Wanted: the wheel that turns a water cannon's hollow spindle, driven by a hardened steel worm. The same part serves pan and tilt.

It sits on an 85 mm spindle between two ball bearings. Take the first bearing's face as zero; the second is at 44 mm. The wheel keeps them apart and may touch only their inner rings, 94 mm across. The worm's axis crosses at 13 mm, 67 mm from the spindle's. The worm has one start, module 2.5, 29 mm pitch diameter and 34 mm outside. Two keys, 8 mm wide and opposite each other, stand 3 mm out of the spindle from 22 to 44 mm. All this goes into a 110 mm housing bore from one end.

Working torque is 111 N m, with peaks of 180, at about 2.4 rpm in grease. The worm must outlast the wheel. 120 a year.

The centre distance leaves 2 × 67 − 29 = 105 mm of pitch diameter, which is 42 teeth. Their usual outside would be 110 mm, the same as the housing's bore, so I turn the rim to 109.4.

Phosphor bronze runs well on hardened steel and wears first. The blank is turned from cast tube. A hob of the worm's size is fed straight in, so the teeth wrap the worm and touch along lines.

At 111 N m the teeth carry 2.1 kN. With two sharing over a 16 mm face, and a form factor of 0.39, they bend with 1,057 / (16 × 2.5 × 0.39) = 68 MPa, and with 110 at the peak.

Keyways under the teeth would cut a rim only 6.8 mm thick. So a 102 mm hub extends to one side, and both keyways are milled there, ending 0.5 mm short of the toothed part. Lands of 93.6 mm at the ends touch only the inner rings.

The model, in FreeCAD:

```python
"""Worm wheel. Its throated teeth wrap the worm and bear along lines. Two share the load, and bend with 68 MPa in work and 110 at the drive's peak.
The keys lie in its hub, so the rim under the teeth is whole, and 1.3 times as thick as they are deep.
z = 0 is the worm's axis, in the middle of the teeth: the first bearing's face lies at -13, and the second's at 31."""

import math
import FreeCAD as App
import Part
from FreeCAD import Vector

BEARINGS = {"7202": (15, 22.6, 35, 11), "6204": (20, 28.6, 47, 14), "6205": (25, 33.6, 52, 15),
            "6207": (35, 47, 72, 17), "6817": (85, 94, 110, 13)}  # bore, inner ring, outside, width
RUN = 0.06
SPINDLE_D = 85
SWIVEL_BEARINGS = (46, 103)
WORM_X = 67
WORM_Z = 72
WORM_MODULE = 2.5
WHEEL_TEETH = 42
WHEEL_W = 16
WHEEL_HUB = 102
GEAR_PLAY = 0.1
WHEEL_RIM, WHEEL_LAND = 109.4, 93.6
WHEEL_ENDS = (SWIVEL_BEARINGS[0] + BEARINGS["6817"][3] - WORM_Z, SWIVEL_BEARINGS[1] - WORM_Z)  # it fills the room between the bearings
WORM_D = 2 * WORM_X - WORM_MODULE * WHEEL_TEETH
WORM_TIP = WORM_D / 2 + WORM_MODULE
LEAD_ANGLE = math.degrees(math.atan(WORM_MODULE / WORM_D))  # 4.9 degrees: it locks itself
WHEEL_BORE = SPINDLE_D + 2 * RUN
WHEEL_KEY = (8, 7, 22, 4)
KEYWAY_FLOOR, KEYWAY_R = WHEEL_W / 2 + 0.5, 2.5  # the wheel's keyways are milled into its hub, and end short of the teeth


def turned(profile):
    """Revolves a half section, given as (diameter, z), about Z."""
    points = [Vector(d / 2, 0, z) for d, z in profile]
    section = Part.Face(Part.makePolygon(points + points[:1]))
    return section.revolve(Vector(0, 0, 0), Vector(0, 0, 1), 360)


def block(xs, ys, zs, corner):
    """A box with its upright edges rounded."""
    box = Part.makeBox(xs[1] - xs[0], ys[1] - ys[0], zs[1] - zs[0], Vector(xs[0], ys[0], zs[0]))
    return box.makeFillet(corner, [e for e in box.Edges if e.BoundBox.ZLength > 1])


def keyway_top(key, d):
    return d / 2 + key[1] - key[3] + 0.3


def span(size, middle=0):
    return middle - size / 2, middle + size / 2


def polar(r, degrees):
    return Vector(r * math.cos(math.radians(degrees)), r * math.sin(math.radians(degrees)), 0)


def gear_wire(module, teeth, backlash, shift=0, tip=None):
    """Involute teeth of 20 degrees, with a tooth on +x. shift: how far the cutter stands back; tip: the blank's radius, if not the usual one."""
    pitch, alpha = module * teeth / 2, math.radians(20)
    root, tip = pitch - 1.25 * module + shift, tip or pitch + module
    flank, thick = (root, (root + tip) / 2, tip), math.pi * module / 2 + 2 * shift * math.tan(alpha) - backlash

    def half(r):
        at = math.acos(min(pitch * math.cos(alpha) / r, 1))
        return math.degrees(thick / (2 * pitch) + math.tan(alpha) - alpha - math.tan(at) + at)

    edges, step = [], 360 / teeth
    for a in (k * step for k in range(teeth)):
        edges += [Part.Arc(*[polar(r, a - half(r)) for r in flank]).toShape(),
                  Part.Arc(*[polar(tip, a + f * half(tip)) for f in (-1, 0, 1)]).toShape(),
                  Part.Arc(*[polar(r, a + half(r)) for r in flank[::-1]]).toShape(),
                  Part.LineSegment(polar(root, a + half(root)), polar(root, a + step - half(root))).toShape()]
    return Part.Wire(edges)


def throat(radius, z):
    """How far a circle of that radius round the worm falls back from the wheel, at z from the wheel's middle."""
    return radius - math.sqrt(radius ** 2 - z ** 2)


def wheel_blank():
    """Half section of the worm wheel; its lands touch only the bearings' inner rings."""
    (foot, top), half = WHEEL_ENDS, WHEEL_W / 2
    return [(WHEEL_BORE, foot), (WHEEL_LAND, foot), (WHEEL_LAND, -half), (WHEEL_RIM, -half), (WHEEL_RIM, half), (WHEEL_HUB, half),
            (WHEEL_HUB, top - 1), (WHEEL_LAND, top - 1), (WHEEL_LAND, top), (WHEEL_BORE, top)]


twist = math.degrees(math.tan(math.radians(LEAD_ANGLE)) / (WORM_MODULE * WHEEL_TEETH / 2))
sections = []
for z in (k * WHEEL_W / 4 for k in range(-2, 3)):
    section = gear_wire(WORM_MODULE, WHEEL_TEETH, GEAR_PLAY, throat(WORM_TIP, z), WHEEL_RIM / 2 + 0.2)
    section.Placement = App.Placement(Vector(0, 0, z), App.Rotation(Vector(0, 0, 1), twist * z))
    sections.append(section)

part = Part.makeLoft(sections, True, False, False, 8)
part = part.fuse([Part.makeCylinder(WHEEL_HUB / 2, WHEEL_ENDS[1], Vector(0, 0, WHEEL_W / 2)),
                  Part.makeCylinder(WHEEL_LAND / 2, WHEEL_W, Vector(0, 0, -WHEEL_W))])
part = part.common(turned(wheel_blank()))
part = part.cut(block(span(2 * (keyway_top(WHEEL_KEY, SPINDLE_D) + KEYWAY_R)), span(WHEEL_KEY[0]), (KEYWAY_FLOOR, WHEEL_ENDS[1]), KEYWAY_R))

result = part
Part.show(result)
```
